A wide strap round the edge of a glove is tightened by hand through a ladder-lock buckle on the palm. Design the piece that joins strap and buckle.

- Datum: the strap's pointed end, X back along the strap, Z along the wrist-to-finger direction.
- The strap is flat from X 0 to 13.5, then curves with 18 mm radius. Sewing is possible only beyond X 18, on its inside. At X 13.5 the strap covers Z 2 to 17.
- The buckle's lip, of 0.5 mm radius, stands at X −13. Its slot is 10 mm wide, from Z 20 to 30. A bar 2.1 mm thick lies 3.2 mm beyond the lip.
- Pull: up to 30 N. It must hold by itself and come free when lifted.
- The wearer needs an end to grip.
- 20 a year.

A ladder lock holds because the loaded band presses its own free end against the lip. That needs a band that is thin, limp across its thickness and does not stretch: nylon webbing, 0.5 mm thick in all, cut flat and set to its curves.

Strap and buckle are not in line, so the tongue is cut with a bend. It starts inside the strap's curve, slants up across the flat and runs level to the buckle. There it is 9 mm wide, with 0.5 mm to spare on each side of the slot. It passes over the lip, about 220° round the bar, and back out between itself and the lip, where 12 mm remain to grip. The whole path is about 65 mm long.

The weakest place is the inner corner of the bend, where some 4.8 mm of width is left. Limp webbing does not spread the pull over all of it: the pull runs straight from the lip to the seam, and past the inner corner only a strip some 1.7 mm wide lies straight between the two. If that strip carries everything, 30 N gives 30 / (1.7 × 0.5) = 35 N/mm². Nylon webbing bears well over 100 N/mm² along its threads, but a single layer cannot have them along both the strip and the level part, which lie at about 31° to each other. Threads along the strip run out at the level part's upper edge before they are round the bar, and the level part would stretch.

So the tongue must be cut from two layers of 0.25 mm, bonded face to face with soft polyurethane: one with its threads along the strip, the other with its threads along the level part. Past the corner the first alone then bears 30 / (1.7 × 0.25) = 71 N/mm², and at the buckle the second bears 30 / (9 × 0.25) = 13 N/mm². Between corner and lip the pull passes from one to the other over at least 17 × 1.7 = 29 mm², at about 1 N/mm², which such a bond bears.

The part in CadQuery (millimetres):

```python
"""Strap tongue. Only its last 8 mm are sewn to the ulnar strap, whose point lies loose over it; the rest can be drawn through the buckle"""

import math
import cadquery as cq

CLOTH = 0.5
LAY = 0.05  # between layers that are sewn or bonded
ULNAR_COURSE = ((28.5, -19.5), 170, [(13.5, 18.25, -180), (4.8, 0, 0)])
TONGUE = [(27, 5), (9.5, 16.5), (5.5, 22), (-4.5, 28), (-11, 29.5), (-18, 29.5), (-18, 20.5), (-4.5, 20.5), (2, 18.5), (4, 11.5), (27, -5.5)]  # on the ulnar strap's first flat
TONGUE_END, TONGUE_ROUND = 2, 40  # inside the ulnar strap: a flat, and so many degrees of its curve
TONGUE_RISE, TONGUE_RUN, TONGUE_TAIL = 4, 13, 12  # degrees and length from the strap's point to the buckle's lip; the free end
LIP_R, BAR_OFF, BAR_SLANT = 0.5, 3.2, 20  # its bar lies so far from the lip, and so many degrees below it


def polar(length, degrees):
    angle = math.radians(degrees)
    return cq.Vector(length * math.cos(angle), length * math.sin(angle), 0)


def course(start, heading, steps):
    """Points along steps of (flat, radius, angle): each flat's ends, and its roll's middle and end."""
    at, out = cq.Vector(start), []
    for flat, radius, angle in steps:
        turn = at + polar(flat, heading)
        inward = heading + math.copysign(90, angle)
        centre = turn + polar(radius, inward)
        on = [centre - polar(radius, inward + angle * f) for f in (0.5, 1)]
        out.append((at, turn, *on))
        at, heading = on[1], heading + angle
    return out


def webbing(path, height):
    """A band that stands along Z on its path, so high to both sides."""
    start, heading, steps = path
    left, right = [
        course(
            start + polar(side, heading + 90),
            heading,
            [(flat, radius - side * math.copysign(1, angle), angle) for flat, radius, angle in steps],
        )
        for side in (CLOTH / 2, -CLOTH / 2)
    ]
    outline = cq.Workplane("XY").moveTo(left[0][0].x, left[0][0].y)
    for _, b, middle, end in left[:-1]:
        outline = outline.lineTo(b.x, b.y).threePointArc(middle, end)
    for tip in (left[-1][1], right[-1][1], right[-1][0]):
        outline = outline.lineTo(tip.x, tip.y)
    for a, b, middle, _ in reversed(right[:-1]):
        outline = outline.threePointArc(middle, b).lineTo(a.x, a.y)
    return outline.close().extrude(height, both=True)


BAR_R = LIP_R + CLOTH + LAY
ROUND_LIP, ROUND_BAR = LIP_R + CLOTH / 2, BAR_R + CLOTH / 2


def tongue_course():
    """Along the inside of the ulnar strap, over the buckle's lip, down round its bar, and out again between itself and the lip."""
    flat, radius, _ = ULNAR_COURSE[2][0]
    start = course((0, -CLOTH / 2), 0, [(flat, radius - CLOTH, -TONGUE_ROUND), (TONGUE_END, 0, 0)])[-1][1]
    cross = math.degrees(math.asin((ROUND_LIP + ROUND_BAR) / BAR_OFF))
    steps = [(TONGUE_END, radius - CLOTH, TONGUE_ROUND), (flat, ROUND_BAR, -TONGUE_RISE), (TONGUE_RUN, ROUND_BAR, BAR_SLANT), (BAR_OFF, ROUND_BAR, 180 + cross),
             (BAR_OFF * math.cos(math.radians(cross)), ROUND_LIP, -BAR_SLANT - cross), (TONGUE_TAIL, 0, 0)]
    return start, 180 - TONGUE_ROUND, steps


band = webbing(tongue_course(), 40)
tongue = cq.Workplane("XZ").polyline(TONGUE).close().extrude(10, both=True).intersect(band)

result = tongue
```
